This is the upper housing of a mini servo: it closes the gear room, holds the shaft's upper bearing, stops its travel and carries the mounts. Datum: the joint with the gear deck, z up, x and y from the case's middle, in mm.

- Deck: 35.4 x 15.1, with a lip of 33.5 x 13.35, 0.7 high. Four 1.6 thread-forming screws on 31.2 x 11.0 reach z 6.7.
- Output at (7.1, 0): bearing 10 across, z 9.4 to 11.9; 5.95 spline above. Its 13.04 gear ends at z 5.9.
- Pin tops: 1.19 at (-10.47, -0.57, 11.1) and (-5.53, 2.70, 10.8); 1.49 at (-0.93, -1.47, 10.3). At the pins the gears end at z 9.7, 9.45 and 7.85. The second and third carry dished wheels: 7.74 across, z 8.4 to 9.7, with a 5.8 dish; and 9.78 across, z 6.1 to 8.1, with a 7.6 dish.
- Stop pin: 2.0 wide, out to radius 6.1, z 5.9 to 8.1; stop it at ±100° from +x with 85 N.
- Frame face at z 3.8; 4.4 grommet seats on 42.8 x 7.7.
- Horn pull 47 N at z 17.
- Label: 7.2 x 12.0, 0.15 thick, sunk into the roof at (-6.8, 0).

30,000 a year.

One moulding in PA6-GF30 does all four jobs. The mould parts under the ears, and the skirt below them drafts the other way. The roof is 0.9 mm thick. Beside the output gear the long wall thins to about 0.7 mm, and beside the second pin's wheel to 0.64 mm, to keep the gears clear inside 15.1 mm.

The bearing slides into a 10.01 mm seat with 0.1 mm of end float. The pin sockets have 0.07 mm of play, because their centres never quite match the deck's.

The stop blocks start outside the bearing's way in and meet the pin flat on about 2 mm²: 85 / 2 = 42 MPa.

The ears are 2.0 mm thick. The horn's pull tips the case: 47 x 13.2 / 7.7 = 81 N on one row of mounts, two thirds of it at the output end. That is 54 N x 3.7 mm = 200 N mm on 5 mm³, or 40 MPa. Slots of 2.5 mm let the grommets in from the tips.

The screws cut about 5.5 mm of thread in 1.35 mm pilots.

The model, in build123d:

```python
"""Top cover."""

from collections import namedtuple
from functools import cache
from math import atan2, cos, degrees, radians, sin, tan
from build123d import *

UP = (Align.CENTER, Align.CENTER, Align.MIN)


def polar(r, angle, centre=(0, 0)):
    return centre[0] + r * cos(radians(angle)), centre[1] + r * sin(radians(angle))


def heading(a, b):
    return degrees(atan2(b[1] - a[1], b[0] - a[0]))


def level(z):
    return Plane.XY.offset(z)


CASE_L, CASE_W, CORNER_R = 35.4, 15.1, 0.9
SCREW_PITCH = (31.2, 11.0)
SCREW_CLEAR_D, SCREW_PILOT_D = 1.8, 1.35
WALL, DRAFT, FIT, LEAD_IN = 0.9, 0.6, 0.05, 0.3
ROOT_R = 0.25  # inside corners of the mouldings
Gear = namedtuple("Gear", "module teeth shift topped thinned angle", defaults=(0, 0.015, 20))
FINE, COARSE = 0.3, 0.4
STOUT_ANGLE = 25  # stouter teeth and flatter flanks for the most loaded brass wheel
HARD_COAT = 0.025  # hard anodising of the output gear: half grows outward, so that each tooth thickens by this much
PINION_A = Gear(FINE, 15, 0.2)
WHEEL_B, PINION_B = Gear(FINE, 25, -0.45, 0.15), Gear(FINE, 10, 0.4, 0.1, angle=STOUT_ANGLE)
WHEEL_C, PINION_C = Gear(FINE, 31, -0.2, angle=STOUT_ANGLE), Gear(COARSE, 9, 0.55, 0.15)
WHEEL_OUT = Gear(COARSE, 32, -0.65, 0.05, thinned=HARD_COAT + 0.01)


def tip_d(gear):
    return gear.module * (gear.teeth + 2 + 2 * (gear.shift - gear.topped))


def tip_r(gear):
    return tip_d(gear) / 2


def centre_distance(pinion, wheel):
    return pinion.module * ((pinion.teeth + wheel.teeth) / 2 + pinion.shift + wheel.shift)


OUT_AT = (7.1, 0)
C_AT = polar(centre_distance(PINION_C, WHEEL_OUT), 190.4, OUT_AT)
B_AT = polar(centre_distance(PINION_B, WHEEL_C), 137.8, C_AT)
A_AT = polar(centre_distance(PINION_A, WHEEL_B), 213.5, B_AT)
TOP_PLAY = 0.15
RUNNING_GAP = 0.25
PIN_D, PIN_C_D = 1.2, 1.5  # the gears' reamed bores
PIN_PLAY = 0.01
SOCKET_PLAY = 0.07  # of each pin in the cover, whose sockets stray from the deck's holes
PIN_A_Z, PIN_A_L = 3.6, 7.5
PIN_B_Z, PIN_B_L = 0.8, 10
PIN_C_Z, PIN_C_L = -1.7, 12
WHEEL_A_Z = 4.05
HUB_A_H = 3.65
PINION_A_FACE, SPIGOT_A_L = 2.0, 1.95
WHEEL_B_Z = 8.4
WHEEL_B_FACE = 1.3
WHEEL_C_Z = 6.1
WHEEL_C_FACE = 2.0
RECESS_H = 0.25
PINION_B_Z, PINION_C_Z = 5.8, 1.6
PINION_A_Z = WHEEL_A_Z + HUB_A_H - SPIGOT_A_L
PINION_A_L = SPIGOT_A_L + PINION_A_FACE
PINION_B_L = WHEEL_B_Z + WHEEL_B_FACE - RECESS_H - PINION_B_Z
PINION_C_L = WHEEL_C_Z + WHEEL_C_FACE - RECESS_H - PINION_C_Z
EDGE = 0.1  # chamfer round the foot of the skirt
OUT_Z = 0.9
OUT_FACE = 5.0
NECK_TOP = 8.5
UPPER_D = 10
UPPER_W = 2.5
RING_T, RING_RELIEF = 0.45, 0.15
SEAT_PLAY, END_FLOAT = 0.01, 0.1  # the rings that stand slide into their moulded seats, and lie between shoulders
STOP_R = 4.55
STOP_ANGLE = 100
STOP_HEAD_W = 2.0
UPPER_Z = OUT_Z + NECK_TOP
EAR_Z, EAR_T, EAR_SPAN, EAR_R = 3.8, 2.0, 49.2, 1.5
EAR_HOLE_D, EAR_PITCH, EAR_SLOT_W = 4.4, (42.8, 7.7), 2.5  # mini servo mount, for rubber grommets
SHOULDER_END_Z, SHOULDER_Z, SHOULDER_X = 9.5, 12.4, (-8.9, 10.5)
ROOF_Z, ROOF_W, ROOF_X, ROOF_FOOT_X = 12.7, 13.5, (-13.8, 14.5), 16.1
PLATE_Z, PLATE_X = 13.2, (-11.2, -2.4)
LABEL_X = -6.8
LABEL_L = 7.2
LABEL_W = 12.0
LABEL_RECESS = 0.2
BOSS_D, BOSS_Z, SHAFT_HOLE_D = 12.4, 13.1, 6.3
BLEND_R, ROOF_BLEND_R, EAR_BLEND_R = 0.3, 0.2, 0.2
ROOM_L, ROOM_W, ROOM_R = 33.6, 13.45, 0.5
POST_R, PILOT_TOP, PIN_BOSS_D, STOP_BLOCK = 1.6, 9.0, 3.2, (3.5, 4.0)
CEILING_Z = ROOF_Z - WALL
LIP_H = 0.7


def edges_at(part, z):
    return part.edges().filter_by(Plane.XY).filter_by_position(Axis.Z, z - 0.01, z + 0.01)


def corner_blocks(r):
    """Plan of the four corners, each reaching r past its screw."""
    reach = 4
    with BuildSketch() as plan:
        with GridLocations(SCREW_PITCH[0] + reach, SCREW_PITCH[1] + reach, 2, 2):
            RectangleRounded(reach + 2 * r, reach + 2 * r, r)
    return plan.sketch


def shoulder_profile(drop=0):
    """Side view of the top cover's long walls."""
    end, run = CASE_L / 2, 1
    rise = [(SHOULDER_Z - SHOULDER_END_Z) / (end - abs(x)) for x in SHOULDER_X]
    with BuildSketch(Plane.XZ) as side:
        Polygon((-end - run, -1), (end + run, -1), (end + run, SHOULDER_END_Z - run * rise[1] - drop), (SHOULDER_X[1], SHOULDER_Z - drop),
                (SHOULDER_X[0], SHOULDER_Z - drop), (-end - run, SHOULDER_END_Z - run * rise[0] - drop), align=None)
    return side.sketch


@cache
def cover_skin():
    """The top cover as a solid body."""
    with BuildPart() as skin:
        with BuildSketch(level(EAR_Z)):
            RectangleRounded(CASE_L, CASE_W, CORNER_R)
        extrude(amount=PLATE_Z - EAR_Z, taper=DRAFT)
        extrude(shoulder_profile(), amount=CASE_W, both=True, mode=Mode.INTERSECT)
        rim = [e for e in skin.edges() if e.bounding_box().min.Z > EAR_Z + 1]
        fillet([e for e in rim if e.bounding_box().size.Y < CASE_W / 2 or e.center().Z < SHOULDER_Z - 1], BLEND_R)
        # roof with the label platform
        with BuildPart() as roof:
            with BuildSketch(Plane.XZ):
                Polygon((-ROOF_FOOT_X, SHOULDER_END_Z), (ROOF_FOOT_X, SHOULDER_END_Z), (ROOF_X[1], ROOF_Z), (PLATE_X[1], ROOF_Z), (PLATE_X[1], PLATE_Z),
                        (PLATE_X[0], PLATE_Z), (PLATE_X[0], ROOF_Z), (ROOF_X[0], ROOF_Z), align=None)
            extrude(amount=ROOF_W / 2, both=True)
            hollows = [e for e in roof.edges().filter_by(Axis.Y) if abs(e.center().Z - ROOF_Z) < 0.01 and min(abs(e.center().X - x) for x in PLATE_X) < 0.01]
            fillet([e for e in roof.edges() if e.center().Z > SHOULDER_END_Z + 0.01 and e not in hollows], ROOF_BLEND_R)
        with BuildPart() as boss:
            with Locations((*OUT_AT, SHOULDER_Z)):
                Cylinder(BOSS_D / 2, BOSS_Z - SHOULDER_Z, align=UP)
            fillet(boss.edges().sort_by(Axis.Z)[-1], ROOF_BLEND_R)
        with BuildSketch(level(PLATE_Z)):
            with Locations((LABEL_X, 0)):
                RectangleRounded(LABEL_L + 0.4, LABEL_W + 0.4, 0.3)
        extrude(amount=-LABEL_RECESS, mode=Mode.SUBTRACT)
        # mounting ears
        with BuildPart() as ears:
            with BuildSketch(level(EAR_Z)):
                RectangleRounded(EAR_SPAN, CASE_W, EAR_R)
            extrude(amount=EAR_T, taper=DRAFT)
            with BuildSketch(level(EAR_Z)) as eyes:
                with GridLocations(*EAR_PITCH, 2, 2):
                    Circle(EAR_HOLE_D / 2)
                with GridLocations(EAR_SPAN, EAR_PITCH[1], 2, 2):
                    Rectangle(EAR_SPAN - EAR_PITCH[0], EAR_SLOT_W)
                fillet([v for v in eyes.vertices() if abs(v.X) < EAR_SPAN / 2], BLEND_R)
            extrude(amount=EAR_T, mode=Mode.SUBTRACT)
            fillet(edges_at(ears, EAR_Z + EAR_T), EAR_BLEND_R)
        with BuildSketch(Plane.XZ):  # blend of each ear into its end wall
            root_x = CASE_L / 2 - (EAR_T + 2 * BLEND_R) * tan(radians(DRAFT))
            with Locations((0, EAR_Z + EAR_T)):
                Rectangle(2 * (root_x + BLEND_R), 2 * BLEND_R)
            with Locations([(side * (root_x + BLEND_R), EAR_Z + EAR_T + BLEND_R) for side in (1, -1)]):
                Circle(BLEND_R, mode=Mode.SUBTRACT)
        extrude(amount=CASE_W / 2 - CORNER_R, both=True)
        # skirt, drafted the other way below the parting line
        with BuildSketch(-level(EAR_Z)):
            RectangleRounded(CASE_L, CASE_W, CORNER_R)
        extrude(amount=EAR_Z, taper=DRAFT)
        chamfer(skin.edges().group_by(Axis.Z)[0], EDGE)
    return skin.part


def hanging(plan, foot):
    """A drafted boss or rib that hangs from the roof down to foot."""
    with BuildPart() as boss:
        with BuildSketch(-level(ROOF_Z)):
            add(mirror(plan, Plane.XZ, mode=Mode.PRIVATE))
        extrude(amount=ROOF_Z - foot, taper=DRAFT)
    return boss.part


@cache
def cover_room():
    """The room inside the top cover, with its posts, seats and stops left standing."""
    sockets = [(A_AT, PIN_D, PINION_A_Z + PINION_A_L, PIN_A_Z + PIN_A_L), (B_AT, PIN_D, PINION_B_Z + PINION_B_L, PIN_B_Z + PIN_B_L),
               (C_AT, PIN_C_D, PINION_C_Z + PINION_C_L, PIN_C_Z + PIN_C_L)]
    stop_z = OUT_Z + OUT_FACE + RUNNING_GAP
    with BuildSketch() as stops:  # each face lies flat against a flank of the stop pin's head; the draft takes back FIT
        for side in (1, -1):
            with Locations(Location(OUT_AT, side * STOP_ANGLE)), Locations((STOP_R, side * (STOP_HEAD_W / 2 - FIT + STOP_BLOCK[1] / 2))):
                Rectangle(*STOP_BLOCK, align=(Align.MIN, Align.CENTER))
        with Locations(C_AT, (C_AT[0], -C_AT[1])):
            Circle(tip_r(WHEEL_C) + RUNNING_GAP, mode=Mode.SUBTRACT)
    with BuildSketch() as seat:
        with Locations(OUT_AT):
            Circle(UPPER_D / 2 + WALL)
    with BuildSketch() as tie:
        with Locations(Location(C_AT, heading(C_AT, OUT_AT))):
            Rectangle(3, WALL, align=(Align.MIN, Align.CENTER))
    standing = [hanging(corner_blocks(POST_R + 0.1), LIP_H), hanging(stops.sketch, stop_z), hanging(seat.sketch, UPPER_Z), hanging(tie.sketch, UPPER_Z)]
    for at, _, gear_top, _ in sockets:
        with BuildSketch() as boss:
            with Locations(at):
                Circle(PIN_BOSS_D / 2)
        standing.append(hanging(boss.sketch, gear_top + TOP_PLAY))
    with BuildPart() as room:
        with BuildSketch():
            RectangleRounded(ROOM_L, ROOM_W, ROOM_R)
        extrude(amount=ROOF_Z, taper=DRAFT)
        extrude(shoulder_profile(WALL + 0.1), amount=CASE_W, both=True, mode=Mode.INTERSECT)
        fillet([e for e in room.edges() if e.bounding_box().min.Z > EAR_Z and e.bounding_box().size.Y < ROOM_W / 2], ROOT_R)
        with BuildSketch(Plane.XZ):
            Polygon((-ROOF_FOOT_X + 2, SHOULDER_END_Z), (ROOF_FOOT_X - 1.5, SHOULDER_END_Z), (ROOF_X[1] - WALL, CEILING_Z), (ROOF_X[0] + WALL, CEILING_Z), align=None)
        extrude(amount=ROOF_W / 2 - WALL + 0.2, both=True)
        fillet(edges_at(room, CEILING_Z), ROOT_R)
        # the long walls are eased beside the two wheels that come near them
        for at, wheel, top in ((B_AT, WHEEL_B, WHEEL_B_Z + WHEEL_B_FACE + TOP_PLAY + RUNNING_GAP), (OUT_AT, WHEEL_OUT, stop_z)):
            with Locations(at):
                Cone(tip_r(wheel) + RUNNING_GAP + FIT, tip_r(wheel) + RUNNING_GAP, top, align=UP)
        add(standing, mode=Mode.SUBTRACT)
        # bearing seat, its way in between the stops, and the relief over the inner ring
        with BuildSketch(Plane.XZ.shift_origin((OUT_AT[0], 0, 0))):
            r, top = (UPPER_D + SEAT_PLAY) / 2, UPPER_Z + UPPER_W + END_FLOAT
            Polygon((0, stop_z), (r + 0.12, stop_z), (r + 0.09, UPPER_Z), (r, UPPER_Z + LEAD_IN), (r, top), (r - RING_T, top), (r - RING_T, top + RING_RELIEF),
                    (SHAFT_HOLE_D / 2, top + RING_RELIEF), (SHAFT_HOLE_D / 2, BOSS_Z), (0, BOSS_Z), align=None)
        revolve(axis=Axis((*OUT_AT, 0), (0, 0, 1)))
        for at, d, gear_top, pin_top in sockets:
            with Locations((*at, gear_top + TOP_PLAY)):
                Cylinder((d - PIN_PLAY + SOCKET_PLAY) / 2, pin_top + 0.1 - gear_top, align=UP)
                Cone(d / 2 + 0.2, d / 2 - 0.1, LEAD_IN, align=UP)
        with Locations((0, 0, LIP_H)), GridLocations(*SCREW_PITCH, 2, 2):
            Cylinder(SCREW_PILOT_D / 2, PILOT_TOP - LIP_H, align=UP)
            Cone(SCREW_CLEAR_D / 2, SCREW_PILOT_D / 2 - 0.1, 0.5, align=UP)
    return room.part


with BuildPart() as cover:
    add(cover_skin())
    add(cover_room(), mode=Mode.SUBTRACT)

result = cover.part
```
